In flight this door hangs under a 55 mm cylinder, closes a 40 mm long cradle, and swings away to drop the cylinder. Datum: middle of the cylinder's axis; x along it, y toward the hinge, z away from the cradle.

- Cradle edge: z 0. Its tooth spans x -10.9 to -3.4, y -29 to -27.5, 2.8 mm high, 45° ends.
- Hinge axis: y 29.8, z 0. Cradle knuckles of 2.4 mm radius fill x ±15 to ±20; 2 mm screws reach in to x ±7.1.
- Latch roller: 2.6 mm diameter, x -11.4 to -5.4, on a 14 mm servo arm about y -37.4, z -8.2. It arrives from outside and stops 13° past upright, toward the door. The arm lies beyond x -11.5. The head of the roller's screw is 2.5 mm across and spans x -5.3 to -4.2.
- Cradle stops: x ±14.5, 6.5 to 8.5 mm from the hinge, 75° below z 0; opening 150°.
- Loads: 30 N from the cylinder, 14.3 N at the roller. The servo stalls at 0.16 N m.
- Sun, 60 °C, low mass. Make 300 a year.

The hard part is a hook that holds 14.3 N and still lets a 0.16 N m servo go. Its lip rises to a ridge, which the roller passes at 8° of lean with the door drawn shut. Behind the ridge a seat slopes at 18°, 5° past the latched arm's line, so the load pulls almost along the arm and slightly toward closing.

The hook is 7.8 mm wide and starts at x -11, clear of the arm. A notch behind it takes the cradle's tooth with 0.2 mm of play, so the loaded shell can't draw the hook inward.

I print it in ASA, standing on its +x end, with the beads running round the shell and along the hook. The skin is about 1 mm between ribs 2 mm deep. The spine stands 0.4 mm into the bore to grip the cylinder. One 29.2 mm knuckle has 1.7 mm pilots, 9 mm deep, in which the hinge screws cut their threads.

CAD program (CadQuery, mm):

```python
"""Door."""

from math import cos, radians, sin, sqrt, tan
import cadquery as cq

LENGTH = 40
OUTER_R = 30.5
BORE_R = 27.5
AXIS_Z = OUTER_R
SKIN = 1  # wall between the ribs
RIM = 1.2  # full wall at each end
EDGE_BREAK = 0.3
CORNER_CUT = 2  # both ends of the latch edge
RAIL = 2  # full wall along the latch edge
RAMP_ANGLE = 45  # both shells are printed standing on their +X end, and hidden ledges that face that way rise on a ramp
DIAGONAL_W = 1.6  # along X
DIAGONAL_ANGLE = 34  # from the Y axis, seen along Z
RIB_W = 1
RING_R = 5.5
GUSSET_ANGLE = 57  # beyond this, diagonal and rim run together as one wide rim
TAPER_W, TAPER_ANGLE = 1.4, 6  # the pocket between them narrows to its tip
DOOR_RIB_W = 1.6  # a hoop round the middle of the door
GRIP, GRIP_ANGLE = 0.4, 15  # the door's spine stands into the bore, with a ramp at each end, and takes up the latch's play on the load
TOOTH_L, TOOTH_T, TOOTH_H = 7.5, 1.5, 2.8
TOOTH_PLAY = 0.2
HINGE_Y = 29.8
KNUCKLE_R = 2.4
KNUCKLE_L = 5  # the cradle's, one at each end
KNUCKLE_GAP = 0.45
KNUCKLE_PLAY = 0.4  # each end of the door's knuckle
HINGE_PILOT_DEPTH = 9
HINGE_RAIL = 3.6  # full wall of the door above its knuckle
HINGE_SKIN, HINGE_BLEND = 1.5, 12  # above that rail the skin starts this thick, and thins out at this height
DOOR_OPEN = 150  # here the stop lugs meet, before the walls do
STOP_FROM, STOP_TO = 6.5, 8.5  # the lugs' faces, from the hinge's axis
STOP_X, STOP_W, STOP_H, STOP_FOOT = 14.5, 6.5, 2.5, 1.5  # near the knuckles; each lug spreads toward the wall
PILOT_D = 1.7  # for the hinge screws
LEAD_IN = 0.3
SERVO_Y = -37.4
SHAFT_Z = 22.3
HORN_LEAN = 13  # latched, past upright toward the door
HORN_REACH = 14
ROLLER_D = 2.6
HOOK_X, HOOK_W = -11, 7.8
HOOK_TIP_Y, HOOK_TOP, HOOK_TIP_T = -39.4, 4.2, 0.9
HOOK_HEEL_Y = -36.3  # its underside is level with the door's edge as far as here
RIDGE_LEAN = 8  # the horn's lean where the roller, coming up the lip from the tip, has drawn the door onto the cradle
FLANK_ANGLE = 40  # from the ridge down into the hollow
SEAT_ANGLE = HORN_LEAN + 5  # the roller's seat in the hollow, just past dead centre toward closing
SEAT_W, SEAT_T = 5.2, 1.5  # it ends short of the screw's head
HOLLOW_R, HEEL_R, HOOK_EDGE_R = 1.5, 2, 0.4
STEM_Y, STEM_TOP, STEM_R = -31.4, 5.2, 1
RIB_DEPTH = 2 * (OUTER_R - BORE_R)  # past the floor of the deepest pocket
RELIEF_R = KNUCKLE_R + KNUCKLE_GAP
DOOR_KNUCKLE_L = LENGTH - 2 * (KNUCKLE_L + KNUCKLE_PLAY)
TRACK_R = HORN_REACH - ROLLER_D / 2  # the roller's inner side sweeps this circle about the servo's shaft
RIDGE = (SERVO_Y + TRACK_R * sin(radians(RIDGE_LEAN)), SHAFT_Z - AXIS_Z + TRACK_R * cos(radians(RIDGE_LEAN)))
TOOTH_X = HOOK_X + HOOK_W / 2


def on_circle(radius, y):
    """How far above or below the bore's axis a circle about it passes y."""
    return sqrt(radius ** 2 - y ** 2)


def trapezoids(width, height, *feet):
    """Trapezoids with ramps for sides, each standing on the middle of its foot."""
    return cq.Sketch().push([(x, y + height / 2) for x, y in feet]).trapezoid(width, height, RAMP_ANGLE)


def ledge(x, width):
    """A ledge of this width round the bore's face, with its ramp toward +X from x."""
    return (
        cq.Workplane("XY")
        .polyline([
            (x - width, BORE_R - SKIN),
            (x, BORE_R - SKIN),
            (x, BORE_R),
            (x + RIB_DEPTH / tan(radians(RAMP_ANGLE)), BORE_R + RIB_DEPTH),
            (x - width, BORE_R + RIB_DEPTH),
        ])
        .close()
        .revolve(360, (0, 0, 0), (1, 0, 0))
    )


def web(rows):
    """A rib that stands square to the wall, through rows of an angle round the bore and two places along it."""
    wires = [
        cq.Workplane("XZ")
        .transformed(rotate=(angle, 0, 0))
        .moveTo((x0 + x1) / 2, BORE_R + (RIB_DEPTH - SKIN) / 2)
        .rect(x1 - x0, SKIN + RIB_DEPTH)
        .val()
        for angle, x0, x1 in rows
    ]
    return cq.Workplane(obj=cq.Solid.makeLoft(wires))


def diagonal_x(angle):
    """Where along the bore the middle of a diagonal lies, at this angle round it."""
    return BORE_R * sin(radians(angle)) * tan(radians(DIAGONAL_ANGLE))


def pockets():
    """The room in the half shell, less its rims and ribs: four diagonals, a spine, and a pad on a hoop."""
    inner_x = LENGTH / 2 - RIM
    floor_r = OUTER_R - SKIN

    # One diagonal, the wide rim that it runs into, and the taper of the pocket between them
    ribs = (
        web([(a, diagonal_x(a) - DIAGONAL_W / 2, diagonal_x(a) + DIAGONAL_W / 2) for a in range(5, 100, 10)])
        .union(web([(a, diagonal_x(a), LENGTH / 2) for a in (GUSSET_ANGLE, (GUSSET_ANGLE + 90) / 2, 90)]))
        .union(web([(GUSSET_ANGLE - TAPER_ANGLE, inner_x, LENGTH / 2), (GUSSET_ANGLE, inner_x - TAPER_W, LENGTH / 2)]))
        .mirror("XZ", union=True)
        .mirror("YZ", union=True)
    )

    # Spine and pad
    ribs = (
        ribs
        .union(cq.Workplane("XY").rect(LENGTH, RIB_W).extrude(OUTER_R))
        .union(cq.Workplane("XY").circle(RING_R).extrude(OUTER_R))
    )

    # Between two rails
    room = (
        cq.Workplane("YZ", origin=(-inner_x, 0, 0))
        .moveTo(-on_circle(floor_r, RAIL), RAIL)
        .lineTo(OUTER_R / 2, RAIL)
        .lineTo(OUTER_R / 2, HINGE_RAIL)
        .lineTo(on_circle(OUTER_R - HINGE_SKIN, HINGE_RAIL), HINGE_RAIL)
        .lineTo(on_circle(floor_r, HINGE_BLEND), HINGE_BLEND)
        .threePointArc((0, floor_r), (-on_circle(floor_r, RAIL), RAIL))
        .close()
        .extrude(2 * inner_x)
    )

    # A ramp under the far rim, and the hoop on a ramp of its own
    room = room.cut(ledge(-inner_x, RIM)).cut(ledge(DOOR_RIB_W / 2, DOOR_RIB_W))
    return room.cut(ribs)


def knuckle(length):
    """A length of the hinge along X, its ends chamfered to lead the halves together."""
    return (
        cq.Workplane("YZ", origin=(-length / 2, HINGE_Y, 0))
        .circle(KNUCKLE_R)
        .extrude(length)
        .edges("%CIRCLE")
        .chamfer(LEAD_IN)
    )


def stop_lugs():
    """Two lugs behind the hinge; their faces lie in a plane through its axis."""
    lean = radians(DOOR_OPEN / 2)
    near, far = ((HINGE_Y + reach * cos(lean), reach * sin(lean)) for reach in (STOP_FROM, STOP_TO))
    feet = [(on_circle(OUTER_R - SKIN / 2, z), z) for z in (far[1] + STOP_FOOT, near[1] - STOP_FOOT)]
    rings = (
        cq.Workplane("XY")
        .placeSketch(trapezoids(STOP_W + SKIN, STOP_H + SKIN / 2, *[(end * STOP_X, OUTER_R - SKIN / 2) for end in (-1, 1)]))
        .revolve(360, (0, 0, 0), (1, 0, 0))
    )
    return (
        cq.Workplane("YZ", origin=(-LENGTH / 2, 0, 0))
        .polyline([near, far, *feet])
        .close()
        .extrude(LENGTH)
        .intersect(rings)
    )


def hook_section():
    """A J: its lip has one flat top, rising from the tip to a ridge, and behind that a flank falls into the round hollow."""
    root_y = SKIN / 2 - on_circle(OUTER_R, STEM_TOP)
    hollow = (STEM_Y, RIDGE[1] - (STEM_Y - RIDGE[0]) * tan(radians(FLANK_ANGLE)))
    heel = (HOOK_HEEL_Y, 0)
    tip = [(HOOK_TIP_Y, HOOK_TOP - HOOK_TIP_T), (HOOK_TIP_Y, HOOK_TOP)]
    stem = (STEM_Y, STEM_TOP)
    section = cq.Sketch().polygon([*tip[::-1], heel, (root_y, 0), (root_y, STEM_TOP), stem, hollow, RIDGE, tip[1]])
    for corner, radius in (
        (heel, HEEL_R),
        (tip[0], HOOK_EDGE_R),
        (tip[1], HOOK_EDGE_R),
        (RIDGE, HOOK_EDGE_R),
        (hollow, HOLLOW_R),
        (stem, STEM_R),
    ):
        section = section.reset().vertices(cq.NearestToPointSelector((*corner, 0))).fillet(radius)
    return section.reset()


def roller_seat():
    """A slope in the hook's hollow, under the roller: it leaves the ridge on a tangent and runs down to the stem."""
    ridge = hook_section().edges(cq.NearestToPointSelector((*RIDGE, 0))).val().arcCenter()
    lean = radians(SEAT_ANGLE)
    top_y, top_z = ridge.x + HOOK_EDGE_R * sin(lean), ridge.y + HOOK_EDGE_R * cos(lean)
    return (
        cq.Workplane(cq.Plane((HOOK_X, top_y, top_z), (1, 0, 0), (0, cos(lean), -sin(lean))))
        .polyline([(0, 0), (SEAT_W, 0), (SEAT_W + SEAT_T / tan(radians(RAMP_ANGLE)), SEAT_T), (0, SEAT_T)])
        .close()
        .extrude((STEM_Y - top_y) / cos(lean))
    )


# Half shell
door = (
    cq.Workplane("YZ", origin=(-LENGTH / 2, 0, 0))
    .moveTo(OUTER_R, 0)
    .threePointArc((0, OUTER_R), (-OUTER_R, 0))
    .lineTo(-BORE_R, 0)
    .threePointArc((0, BORE_R), (BORE_R, 0))
    .close()
    .extrude(LENGTH)
    .edges("%CIRCLE")
    .edges(cq.selectors.RadiusNthSelector(-1))
    .chamfer(EDGE_BREAK)
)

# Hook
hook = cq.Workplane("YZ", origin=(HOOK_X, 0, 0)).placeSketch(hook_section()).extrude(HOOK_W)
door = door.union(hook).union(roller_seat())

# Pockets, with full wall round the hook's root
hook_root = cq.Workplane("XZ").placeSketch(trapezoids(HOOK_W + STEM_TOP, STEM_TOP, (TOOTH_X, 0))).extrude(OUTER_R)
door = door.cut(pockets().cut(hook_root))

# The spine's grip on the load
grip = cq.Sketch().push([(0, BORE_R)]).trapezoid(LENGTH - 2 * RIM, 2 * GRIP, GRIP_ANGLE, angle=180)
door = door.union(cq.Workplane("XZ", origin=(0, RIB_W / 2, 0)).placeSketch(grip).extrude(RIB_W))

# Hinge: one long knuckle between the cradle's two
for x in (-LENGTH / 2, DOOR_KNUCKLE_L / 2):
    door = door.cut(cq.Workplane("YZ", origin=(x, HINGE_Y, 0)).circle(RELIEF_R).extrude(KNUCKLE_L + KNUCKLE_PLAY))
door = door.union(knuckle(DOOR_KNUCKLE_L)).union(stop_lugs())
for end in (-1, 1):
    door = (
        door
        .copyWorkplane(cq.Workplane(cq.Plane((end * DOOR_KNUCKLE_L / 2, HINGE_Y, 0), (0, 1, 0), (end, 0, 0))))
        .pushPoints([(0, 0)])
        .cskHole(PILOT_D, PILOT_D + 2 * LEAD_IN, 90, HINGE_PILOT_DEPTH)
    )

# Latch edge
corner_cuts = (
    cq.Workplane("XZ", origin=(0, SKIN - BORE_R, 0))
    .pushPoints([(-LENGTH / 2, 0), (LENGTH / 2, 0)])
    .polygon(4, 2 * CORNER_CUT)
    .extrude(OUTER_R - BORE_R + 2 * SKIN)
)
notch = (
    cq.Workplane("XZ")
    .placeSketch(trapezoids(TOOTH_L + 4 * TOOTH_PLAY, TOOTH_H + 2 * TOOTH_PLAY, (TOOTH_X, 0)))
    .extrude(BORE_R + TOOTH_T + TOOTH_PLAY)
)
door = door.cut(corner_cuts).cut(notch)

result = door
```
